Inside each of a flowmeter's two sensing pins, a small carrier must hold the chips and bring them to the temperature of the pin's tip; that makes 6,000 a year, all alike. The pin is a steel well of 3.6 mm bore with a 0.2 mm wall, and from its flat closed end the cold body of the probe begins 9.7 mm up, so the carrier must leave as much bare wall as it can between them. One pin takes a temperature chip and a heater of up to 2 W, the other a temperature chip alone, each chip 2 mm wide, 0.8 mm thick and 2.3 mm long with a solderable back and leads toward the open end; all of it works at up to 130 °C.

Copper conducts heat about 25 times as well as stainless steel and takes solder readily, so chips, carrier and pin tip stay close to one temperature.

The diameter is 3.5 mm, which leaves 0.05 mm all round for solder in the 3.6 mm well. A slot 2 mm wide takes two 0.8 mm chips, one flat on each wall, with 0.4 mm between them. The pin with one chip uses the same part. The slot is open at both sides, so solder can vent and its fill can be seen.

The slot is as deep as the chips are long, 2.3 mm, over a 0.8 mm foot that joins the two walls. That makes 3.1 mm in all and leaves 6.6 mm of bare steel to the body, which leaks 0.015 × 2.4 / 6.6 = 5.4 mW/K. A spacer 2 mm longer would raise this to 7.8 mW/K.

The slot is milled across the end of a copper rod, and the piece is then parted off.

CAD program (CadQuery, mm):

```python
"""Spacer."""

import cadquery as cq

PIN_D = 4
PIN_WALL = 0.2
PIN_BORE = PIN_D - 2 * PIN_WALL
CHIP_L = 2.3
SPACER_D, SPACER_FOOT, SPACER_SLOT = PIN_BORE - 0.1, 0.8, 2
SPACER_L = SPACER_FOOT + CHIP_L  # short, so that a long thin wall parts the warm end from the body

spacer = cq.Workplane("XY").circle(SPACER_D / 2).extrude(SPACER_L)

# the chips lie on the slot's walls; its open ends vent the solder and show the fill
slot = (
    cq.Workplane("XY")
    .workplane(offset=SPACER_FOOT)
    .rect(SPACER_D + 1, SPACER_SLOT)
    .extrude(SPACER_L)
)

result = spacer.cut(slot)
```
